The rod of a toy air cylinder needs an eye at its end. The rod is 4 mm acetal, with its tip 2.8 mm short of the eye's centre. A groove 0.35 mm deep lies between 1.4 and 2.6 mm from that tip. In two of three places the eye turns on a 4 mm steel axle, between clips 7.5 mm across and 5.15 mm apart; in the third it is the grip of a hand pump. It is pushed on by hand at the works and must not come off in use. Push reaches 50 N, and so may a child's pull. With the rod fully in, 9.5 mm are free between the eye's centre and the cylinder. 90,000 a year.

Push and pull take different ways. A push goes from the rod's tip into the socket's floor, 0.7 mm from the axle's bore, and so almost straight into the axle. A pull is held by a bead in the socket, which clicks into the rod's groove. The bead's bore is 3.4 mm, so it overlaps the rod by 0.3 mm a side, on the two halves that a slit leaves of the socket. At a friction of 0.2, a pull of 50 N spreads each half by some 0.19 mm. About 0.95 mm2 of the overlap is left, which bears some 53 MPa. Acetal, which yields at about 65 MPa, bears it, but this is the weakest place and needs a pull test. By the same sum the eye comes off at some 120 N, but at only 74 N without friction, and sooner if the shrinking overlap yields first, so the test needs an oiled rod.

The socket is 4.2 mm deep with a 4.05 mm bore, which slides over the rod and keeps the eye straight. It ends 7 mm from the centre, 2.5 mm clear of the cylinder. An unslit socket with a gripping bore of 3.92 mm is too tight to push on with bare hands: it presses on the new rod with about 16 MPa over 26 mm2, which takes some 83 N at a friction of 0.2, and the bead adds to that. An easier bore alone doesn't cure it, as an unslit bead has to stretch as a whole ring.

So a slit 2 mm wide runs from the socket's mouth to 0.8 mm past the eye's centre, square to the axle. To let the rod by, each half springs out 0.45 mm, at about 37 N/mm. That puts some 46 N on the rod in all, and with the bead's lead of 25 degrees and a friction of 0.2 the eye goes on with some 33 N. It strains the halves by about 2.5% at their roots, which acetal bears for the one push. The slit leaves 1.5 mm2 of floor under the flat of the rod's tip, so a push of 50 N presses there with some 32 MPa, half of what acetal yields at.

The eye is 8 mm across and 4.8 mm wide, with a running bore of 4.2 mm. Acetal springs enough for the bead to strip off the core once the mould's two jaws are open. The core also bears the blade that makes the slit.

CAD program (OpenSCAD, mm):

```openscad
// Rod eye. A bead in its slit socket clicks into the rod's groove by hand, and takes the pull.

$fn = 96;

eps = 0.01;

GRID = 15;
AXLE = 4;  // axles and rods
SLIDE = 4.05;  // the socket, which slides over its rod
BEAD = 3.4;  // a ring in a socket, which clicks into a groove of its rod
RUN = 4.2;  // bores that run
PLAY = 0.1;  // between neighbours on an axle
EYE_D = 8;
EYE_WIDE = 4.8;
EYE_SOCKET = 7;
EYE_FLOOR = 2.8;
EYE_SLIT = [2, 7.8];  // its width, and its depth from the socket's mouth; the two halves spring over the rod with some 33 N
SIDES = [-1, 1];  // near, far

ROD_GROOVE = [1.4, 2.6, 0.35];  // from the tip to its two sides, and its depth

r = SLIDE / 2;
bead = -EYE_FLOOR - ROD_GROOVE[0] - PLAY;

module stem() {
    difference() {
        rotate_extrude()
            polygon([
                [0, -EYE_SOCKET], [3.3, -EYE_SOCKET], [3.1, -EYE_FLOOR],
                [EYE_WIDE / 2 - 0.2, -1], [0, -1]
            ]);
        for (s = SIDES)
            rotate([-90 * s, 0, 0])
                translate([0, 0, EYE_WIDE / 2])
                    cylinder(r = EYE_D / 2 - 0.1, h = AXLE);
    }
}

module socket() {
    rotate_extrude()
        polygon([
            [0, -EYE_FLOOR], [r, -EYE_FLOOR], [r, bead],
            [BEAD / 2, bead - 0.2], [BEAD / 2, bead - 0.3], [r, bead - 1],
            [r, 0.4 - EYE_SOCKET], [r + 0.4, -EYE_SOCKET],
            [r + 0.4, -EYE_SOCKET - eps], [0, -EYE_SOCKET - eps]
        ]);
}

module eye() {
    difference() {
        union() {
            stem();
            rotate([90, 0, 0])
                cylinder(d = EYE_D, h = EYE_WIDE, center = true);
        }
        rotate([90, 0, 0])
            cylinder(d = RUN, h = GRID, center = true);
        socket();
        translate([-GRID / 2, -EYE_SLIT[0] / 2, -EYE_SOCKET - eps])
            cube([GRID, EYE_SLIT[0], EYE_SLIT[1] + eps]);
    }
}

eye();
```
